A filling robot's vertical slide ends in a channel section. Its tool plate stands further forward, in front of the head's cover. Design the piece that joins them.

Datum: the slide's lower end, mid-width, at its rear face. The channel is 58 mm wide, its web 8 mm thick, and its flanges end 34 mm ahead. It has M4 threads 18 mm each side at 4 mm ahead, and 24 mm each side at 29 mm ahead. Two 4 mm pins, 24 mm each side at 16 mm ahead, stand 6 mm proud.

The tool plate's back is 61 mm ahead. Its M4 screws are 20 mm each side and its 4 mm pins 9 mm each side, all 6 mm down. Glassware passes below, so stay within 20 mm of the slide. The tool's 5 kg acts 112 mm ahead, and its position must survive dismantling. 100 a year.

I make this a flat block of 6061, 58 mm wide and 12 mm thick, milled and anodised. The thickness puts the tool plate's M4 threads in the middle with 4 mm of metal above and below, and keeps the block high over the glass.

It overhangs the flanges by 27 mm. There the moment is 49 N x 78 mm = 3.8 N m on a section of 58 x 12² / 6 = 1392 mm³, under 3 MPa, so bending is no concern.

Four M4 screws go up from below with their heads sunk 4.5 mm. The rear pair sits so near the slide's back that a flush block would leave 0.1 mm beside the counterbores. I let it run 1.5 mm further back, which gives 1.6 mm.

One of the slide's pins enters a round hole and the other a slot, so their pitch can't bind. The tool plate's pins are pressed into the front.

The part in CadQuery (millimetres):

```python
"""Z foot. The origin lies on its underside, 12 below the brief's datum; ahead is -Y and up is +Z."""

import math
import cadquery as cq

BEAM_BACK = 56
W_SEAT = 13
W_BLOCK = 29
W_ARM = 63
PLATE_T = 8
BACK_Y = BEAM_BACK - W_ARM
Z_SEAT_Y = BACK_Y - PLATE_T
SLIDE_HALF, SLIDE_BACK = 29, Z_SEAT_Y - (W_BLOCK - W_SEAT)
SLIDE_FRONT = SLIDE_BACK - PLATE_T
FLANGE_T, FLANGE_DEPTH = 10, 26  # the slide's flanges: thickness, and reach ahead of the web
FOOT_T = 12
TOOL_PLATE_Y = -92
PITCH = {3: 0.5, 4: 0.7, 5: 0.8, 6: 1.0}
CLEARANCE = {3: 3.4, 4: 4.5, 5: 5.5, 6: 6.6}
COUNTERBORE = {3: 6.2, 4: 7.8, 5: 9.5, 6: 11}
RUN_OUT = {3: 1, 4: 1.5, 5: 1.6, 6: 2}
FIT = 0.02
LEAD_IN = 0.3
DRILL_POINT = 140


def tan(degrees):
    return math.tan(math.radians(degrees))


def both(*values):
    return [sign * v for v in values for sign in (-1, 1)]


def grid(first, second):
    return [(a, b) for a in first for b in second]


def turned(profile):
    """A closed profile of (diameter, z) points, revolved about Z."""
    points = [(d / 2, z) for d, z in profile]
    return cq.Workplane("XZ").polyline(points).close().revolve(360, (0, 0), (0, 1)).val()


def pointed(d, z, angle=DRILL_POINT):
    """The end of a drilled hole whose full diameter stops at z."""
    return [(d, z), (0, z - d / 2 / tan(angle / 2))]


def tapped(d, depth):
    core = d - PITCH[d]
    return turned([(0, 0), (d, 0), (d, -depth), (core, -depth), *pointed(core, -depth - RUN_OUT[d])])


def reamed(d, depth):
    pilot = round(d) - 0.2
    end = [(d, -depth), (pilot, -depth), *pointed(pilot, -depth - 1)]
    return turned([(0, 0), (d + 2 * LEAD_IN, 0), (d, -LEAD_IN), *end])


FRONT_Y = TOOL_PLATE_Y - SLIDE_BACK
FLANGE_X = SLIDE_HALF - FLANGE_T / 2
SLIDE_FOOT_HOLES = grid(both(18), [-PLATE_T / 2]) + grid(both(FLANGE_X), [SLIDE_FRONT - SLIDE_BACK - FLANGE_DEPTH + 5])
SLIDE_FOOT_GRIP = 7.5
SLIDE_FOOT_DOWEL_Y = SLIDE_FRONT - SLIDE_BACK - 8
DOWEL_D, DOWEL_LENGTH, DOWEL_PRESSED = 4, 14, 8
DOWEL_REACH = DOWEL_LENGTH - DOWEL_PRESSED + 1
TOOL_PLATE_SCREW_D, TOOL_PLATE_SCREW_LENGTH, TOOL_PLATE_GRIP = 4, 12, 3.7

underside = cq.Workplane("XY")
top = cq.Workplane("XY", origin=(0, 0, FOOT_T))
front = cq.Workplane("XZ", origin=(0, FRONT_Y, FOOT_T / 2))

foot = cq.Workplane("XY").box(2 * SLIDE_HALF, 1.5 - FRONT_Y, FOOT_T, centered=(True, False, False)).translate((0, FRONT_Y, 0))

# Clearance holes for the slide's screws, their heads sunk in the underside
foot = foot.cut(underside.pushPoints(SLIDE_FOOT_HOLES).circle(CLEARANCE[4] / 2).extrude(FOOT_T))
foot = foot.cut(underside.pushPoints(SLIDE_FOOT_HOLES).circle(COUNTERBORE[4] / 2).extrude(FOOT_T - SLIDE_FOOT_GRIP))

# The slide's dowels: the second runs in a slot, which takes up their pitch
slip_hole = reamed(DOWEL_D + FIT, DOWEL_REACH)
foot = foot.cut(cq.Workplane(obj=slip_hole).translate((-FLANGE_X, SLIDE_FOOT_DOWEL_Y, FOOT_T)))
foot = foot.cut(top.center(FLANGE_X, SLIDE_FOOT_DOWEL_Y).slot2D(DOWEL_D + 1.5, DOWEL_D + FIT).extrude(-DOWEL_REACH))

# The tool plate's tapped holes and pressed dowels, in the front face
tapped_hole = tapped(TOOL_PLATE_SCREW_D, TOOL_PLATE_SCREW_LENGTH - TOOL_PLATE_GRIP + RUN_OUT[TOOL_PLATE_SCREW_D])
press_hole = reamed(DOWEL_D - FIT, DOWEL_PRESSED)
foot = (
    foot.copyWorkplane(front)
    .pushPoints(grid(both(20), [0]))
    .cutEach(lambda place: tapped_hole.moved(place), True)
    .copyWorkplane(front)
    .pushPoints(grid(both(9), [0]))
    .cutEach(lambda place: press_hole.moved(place), True)
)

result = foot
```
